On a robot's hand pendant this is the key that people hit in a fright, up to 100 N with the palm, and it must work a small switch without crushing it. Heights are from the circuit board: the switch is 6 mm square and 3.5 mm high, its 3.5 mm plunger ends at 7 mm and moves 0.3 mm; the pendant's shell lies at 5.9 to 7.9 mm with a 19.8 mm hole, and below it a guide ring of 21.6 mm bore reaches down to 0.9 mm. Under the key the board, 1.6 mm thick, is backed by a ring of the rear shell, 14.6 to 17 mm across and 0.05 mm below it. The key must not fall out through the hole, should be easy to find by hand, and is needed 3,000 times a year for indoor use.

The switch allows 0.3 mm of travel, and a blow has to go somewhere else after that. I give the cap a skirt that ends 0.9 mm above the board, and a rubber pad over the plunger. The switch closes, then the skirt lands and carries the blow: 100 N on about 128 mm² is 0.8 MPa.

Without the pad, the key could not be relied on for this. The skirt would have to land some 0.02 mm after the end of the switch's travel, while switch and moulding can each be 0.1 mm out. One key would land before its switch closes, and stop nothing; another would put the blow on the switch. So the socket is 3.7 mm wide, slides on the plunger, and has a closed floor 2 mm above the plunger's end. Between them lies a silicone rubber pad, 2.5 mm across, 2 mm thick and 60 Shore A. It gives by 0.6 mm once the switch is at its end, which puts about 9 N on the switch when the skirt lands. The pad's thickness can be 0.1 mm out too. With all three errors the same way it gives by 0.3 or 0.9 mm, for 4 or 19 N; such switches close at 1 to 3 N and commonly bear 30 N. A 3 mm pad would fill the socket before 0.7 mm and pass the blow on.

A thin film of neutral-cure silicone adhesive holds the pad in the middle of the floor, and the plunger then traps it. As the key is loose on its plunger, it is laid in the guide ring first and the board is lowered onto it. A key without its pad would rest on the board and stop nothing, so each one is pressed after assembly to see that it works its switch.

The cap is red ABS, moulded in two plates and gated on the skirt's hem. Its head is 19 mm across and stands 3 mm above the shell, where a palm finds it. Below the shell it widens to 21 mm, so it cannot pass the hole, with 0.4 mm of play above that step. The skirt runs in the guide ring with about 0.3 mm of room all round, which keeps it centred. An off-centre blow tilts the key by 3.5° at most: one side of the hem is then on the board, and the step opposite is against the shell.

A post in the middle holds the socket and ends 1.5 mm above the switch's body, which leaves 0.6 mm when the skirt lands. The rest is hollow under a 1.6 mm roof.

The model, in CadQuery, is the moulding alone, without the pad.

```python
"""Stop key. z = 0 is the outer face of the pendant's shell, 7.9 mm above the circuit board; z points out of the shell."""

import math
import cadquery as cq


def lean(depth, draft):
    """How far a drafted wall moves over that depth."""
    return abs(depth) * math.tan(math.radians(draft))


PENDANT_WALL = 2
PLUNGER_D, SOCKET_PLAY, KEY_TRAVEL, KEY_PLAY = 3.5, 0.2, 0.3, 0.4
PAD_H, PAD_GIVE = 2, 0.6  # silicone rubber pad on the plunger, 2.5 across, 60 Shore A; it gives this much before the skirt lands
STOP_D = 19
SWITCH_H = 7
KEYBOARD_Z = -7.9
top = 3
skirt = KEYBOARD_Z + KEY_TRAVEL + PAD_GIVE

r, switch = STOP_D / 2, KEYBOARD_Z + SWITCH_H
socket, roof, flange = (PLUNGER_D + SOCKET_PLAY) / 2, top - 1.6, -PENDANT_WALL - KEY_PLAY
floor = switch + PAD_H  # closed, above the pad
foot = flange - 0.5  # stays clear of the switch's body when the skirt lands

# the rim of the top, rounded by 0.7
rim = cq.Vector(r - 0.1, top - 0.2)
inward = (cq.Vector(0, top) - rim).normalized()
down = (cq.Vector(r, flange) - rim).normalized()
setback = 0.7 / math.tan(inward.getAngle(down) / 2)
arc_start = rim + inward * setback
arc_end = rim + down * setback

result = (
    cq.Workplane("XZ")
    .moveTo(0, top)
    .lineTo(arc_start.x, arc_start.y)
    .tangentArcPoint((arc_end.x, arc_end.y), relative=False)
    .lineTo(r, flange)
    .lineTo(r + 1, flange)
    .lineTo(r + 1 + lean(foot - skirt, 0.8), skirt)
    .lineTo(r - 1.1, skirt)
    .lineTo(r - 1.3, roof)
    .lineTo(2.9, roof)
    .lineTo(2.8, foot)
    .lineTo(socket + 0.3, foot)
    .lineTo(socket, foot + 0.5)
    .lineTo(socket, switch)
    .lineTo(socket - 0.05, floor)
    .lineTo(0, floor)
    .close()
    .revolve(360, (0, 0, 0), (0, 1, 0))
)
```
